- Lifts a brake's armature by hand when there is no power.
- The cam's axis is radial to the motor; z = 0 is the drum's outer seat, z outward.
- Bearing: 10 mm bore, from z = −5.4 to 8. The cam enters it from the inner end, and both then pass a 12.9 mm hole.
- Armature: its face lies 2.6 mm to one side of the axis, inward from z = −5.75. It must rise 0.3 mm against 550 N. Wear can bring it to 1.1 mm, and at rest the cam must not hold it up.
- On the other side a 10 mm sprung plunger at z = −11.5 pushes with 47 N; at rest its face is 4.5 mm from the axis.
- A disc turns inside z = −18.
- A slip-on lever turns the cam either way. Keep within z = 24.
- 6,000 a year.

A flat on a round head makes the simplest cam that works in both directions. The head is 12 mm, so it passes the 12.9 mm hole. It is 9 mm long and ends at z = −14.45, clear of the disc.

The lifting flat lies 1.1 mm from the axis, exactly where a fully worn armature comes to rest. Turned, its edge meets a new armature after about 15° and has lifted it 0.3 mm at 18°. The lever arm is then 5.25 mm, so 550 N needs 2.9 N m without friction. With friction of 0.15 at edge and journal, and the plunger's push, the lever needs about 4 N m.

A second flat, 4.5 mm from the axis, faces the plunger, which turns the cam back to neutral.

The journal is 9.95 mm, held outside by a circlip in a 9.6 mm groove. The end, at z = 14, has an 8 mm square for the lever. Bending is highest where the flats cut into the journal beside the bearing, at only about 70 MPa. 42CrMo4 is there for the edge, which carries the load on a line. The part is turned from bar, then milled.

The part in build123d (millimetres):

```python
"""Release cam. Turned by a lever on its square, the edge of one flat lifts the armature."""

from math import hypot
from build123d import *

CIRCLIP = {30: (28.6, 1.5, 3.5), 18: (17, 1.2, 2.4), 10: (9.6, 1, 1.8)}  # DIN 471: groove, thickness, width
POT_FLOOR_AT = 331
BRAKE_PLATE_T = 7.6
DISC_T = 10
WEAR = 1.5  # free travel of the armature; from 1 of wear the coil no longer opens the brake, so a worn one stays shut
DISC_AT = POT_FLOOR_AT + BRAKE_PLATE_T
ARMATURE_AT = DISC_AT + DISC_T
CAM_AT = 346
BUSH_HEAD_L = 8
BUSH_L = 5.4
CAM_D, CAM_HEAD_D, CAM_HEAD_L, CAM_SQUARE, CAM_SQUARE_L, CAM_TIP = 10, 12, 9, 8, 4, 14
CAM_FLAT, CAM_BACK = ARMATURE_AT - WEAR - CAM_AT, 4.5  # the flats toward armature and plunger


def broken(points):
    """A contour in which each corner (r, z, size) is chamfered."""
    out = []
    for k, (r, z, *size) in enumerate(points):
        if not size:
            out.append((r, z))
            continue
        for other in (points[k - 1], points[(k + 1) % len(points)]):
            share = size[0] / hypot(other[0] - r, other[1] - z)
            out.append((r + (other[0] - r) * share, z + (other[1] - z) * share))
    return out


def section(points, plane=Plane.XZ):
    """A half section (r, z) to revolve; a corner (r, z, size) is chamfered."""
    with BuildSketch(plane) as sketch:
        Polygon(*broken(points), align=None)
    return sketch.sketch


CAM_HEAD_AT, CAM_FLAT_END = -BUSH_L - 0.05, -BUSH_L + 0.5
CAM_GROOVE = (CIRCLIP[10][0], BUSH_HEAD_L + 0.05, BUSH_HEAD_L + CIRCLIP[10][1] + 0.15)
CAM_CONTOUR = [(0, CAM_HEAD_AT - CAM_HEAD_L), (CAM_HEAD_D / 2, CAM_HEAD_AT - CAM_HEAD_L, 0.5), (CAM_HEAD_D / 2, CAM_HEAD_AT), (CAM_D / 2 - 0.025, CAM_HEAD_AT), (CAM_D / 2 - 0.025, CAM_TIP, 0.4), (0, CAM_TIP)]

root, start, end = CAM_GROOVE
with BuildPart() as cam:
    revolve(section(CAM_CONTOUR), Axis.Z)
    revolve(section([(root / 2, start), (root, start), (root, end), (root / 2, end)]), Axis.Z, mode=Mode.SUBTRACT)
    with BuildSketch(Plane.XY.offset(CAM_TIP)):
        Circle(CAM_D)
        Rectangle(CAM_SQUARE, CAM_SQUARE, mode=Mode.SUBTRACT)
    extrude(amount=-CAM_SQUARE_L, mode=Mode.SUBTRACT)
    for flat, side in ((CAM_FLAT, Align.MIN), (-CAM_BACK, Align.MAX)):
        with Locations((flat, 0, CAM_FLAT_END)):
            Box(CAM_HEAD_D, 2 * CAM_HEAD_D, CAM_HEAD_L + 1, align=(side, Align.CENTER, Align.MAX), mode=Mode.SUBTRACT)

result = cam.part
```
